A welding wire feeder has to hang out behind a robot's elbow. Design its bracket. Datum: elbow axis and the arm's middle plane; x forward, y left, z up, mm.

The elbow offers a pad at z = 100, from x = −55 to 47 and y = −27 to 33, with two M8 threads at (−26, −16) and (35, −16). Beside it, from y = 33 on, a boss of the elbow rises to about z = 114. The feeder weighs 4.5 kg, centred near x = −124. Its four M6 feet are at x = −178 and −70, y = −38 and 2.

The feeder is live at welding voltage. A 3 mm insulating plate lies under it, and insulating bushes, 10 across and 8 long with 22 collars, come up from below through your bracket and must enter that plate without touching the feeder. The lower arm swings past at y = 66.

Allow 3 g in hard stops. 1,000 a year, in spatter and dust.

The bracket is a shelf, so it is laser cut from 6 mm S235, bent once and powder coated. The thickness follows from the bushes: 8 mm long, they pass the steel and stand 2 mm into the 3 mm insulating plate, which closes the gap without reaching the feeder. Their holes are 10.4 mm.

Behind the pad, the left edge is folded down into a gusset, up to about 70 mm deep. It stiffens the part under the feeder. Its outer face lies at y = 46, well clear of the lower arm.

The plate is flat where it leaves the pad. At 3 g the feeder bends it there with 4.5 × 29.4 × 0.069 = 9.1 N m. Even counting only the 60 mm width that the plate has over the pad, that is 9,100 / 360 = 25 MPa. Two slots behind the feet and a 22 mm hole in the gusset are also cut.

CAD program (FreeCAD, mm):

```python
"""Feeder bracket. x and y are the brief's; z = 0 is the underside, which lies on the pad at the brief's z = 100."""

import math
import FreeCAD as App
import Part
from FreeCAD import Vector

CLEAR = {3: 3.4, 4: 4.5, 5: 5.5, 6: 6.6, 8: 9, 10: 11, 12: 13.5, 14: 15.5, 16: 18}
FEEDER_SCREWS = [(-26, -16), (35, -16)]


def four(u, v, at):
    return [(at[0] + a * u, at[1] + b * v) for a, b in ((-1, -1), (1, -1), (1, 1), (-1, 1))]


def corners(*points):
    """The outline of a polygon whose corners (u, v, r) are rounded."""
    arcs = []
    for a, b, c in zip(points[-1:] + points[:-1], points, points[1:] + points[:1]):
        corner = Vector(b[0], b[1], 0)
        back = (Vector(a[0], a[1], 0) - corner).normalize()
        on = (Vector(c[0], c[1], 0) - corner).normalize()
        r = b[2] if len(b) > 2 else 0
        half = back.getAngle(on) / 2
        reach = r / math.tan(half)
        middle = corner + (back + on).normalize() * (r / math.sin(half) - r)
        arcs.append((r, corner + back * reach, middle, corner + on * reach))
    edges = []
    for (r, start, middle, end), following in zip(arcs, arcs[1:] + arcs[:1]):
        if r:
            edges.append(Part.Arc(start, middle, end).toShape())
        edges.append(Part.LineSegment(end, following[1]).toShape())
    return Part.Wire(edges)


K_FACTOR = 0.43


def rounds(places, d):
    return [Part.makeCylinder(d / 2, t + 2, Vector(u, v, -1)) for u, v in places]


def slots(places, d, play):
    r = d / 2
    tools = []
    for u, v in places:
        left, right = u - play, u + play
        outline = Part.Wire([
            Part.LineSegment(Vector(left, v - r, -1), Vector(right, v - r, -1)).toShape(),
            Part.Arc(Vector(right, v - r, -1), Vector(right + r, v, -1), Vector(right, v + r, -1)).toShape(),
            Part.LineSegment(Vector(right, v + r, -1), Vector(left, v + r, -1)).toShape(),
            Part.Arc(Vector(left, v + r, -1), Vector(left - r, v, -1), Vector(left, v - r, -1)).toShape(),
        ])
        tools.append(Part.Face(outline).extrude(Vector(0, 0, t + 2)))
    return tools


def allowance(t, radius):
    return math.pi / 2 * (radius + K_FACTOR * t)


FEEDER_FEET = four(54, 20, (-124, -18))
BUSH_HOLE = 10.4
t = 6
outline = corners((-230, -58, 8), (-52, -58, 8), (-42, -30, 8), (49, -30, 8), (49, 30, 8), (-88, 30), (-88, 80, 6), (-135, 108, 10), (-175, 68, 10), (-230, 66, 4))
holes = [*rounds(FEEDER_SCREWS, CLEAR[8]), *rounds(FEEDER_FEET, BUSH_HOLE), *slots([(-210, -38), (-210, 2)], CLEAR[6], 6), *rounds([(-130, 77)], 22)]
blank = Part.Face(outline).extrude(Vector(0, 0, t)).cut(holes)

# The flange is folded down about the line y = 40
start, end, radius = Vector(-230, 40, 0), Vector(-88, 40, 0), 8
wide = allowance(t, radius)
near, far = start.y - wide / 2, start.y + wide / 2
hinge, way = Vector(start.x, near, -radius), Vector(-1, 0, 0)

plate = blank.cut(Part.makeBox(300, 200, t + 2, Vector(-250, near, -1)))
flange = blank.common(Part.makeBox(300, 200, t + 2, Vector(-250, far, -1)))
flange = flange.translated(Vector(0, -wide, 0)).rotated(hinge, way, 90)
bend = Part.Face(Part.makePolygon([
    Vector(start.x, near, 0),
    Vector(end.x, near, 0),
    Vector(end.x, near, t),
    Vector(start.x, near, t),
    Vector(start.x, near, 0),
])).revolve(hinge, way, 90)

result = plate.multiFuse([bend, flange]).removeSplitter()
Part.show(result)
```
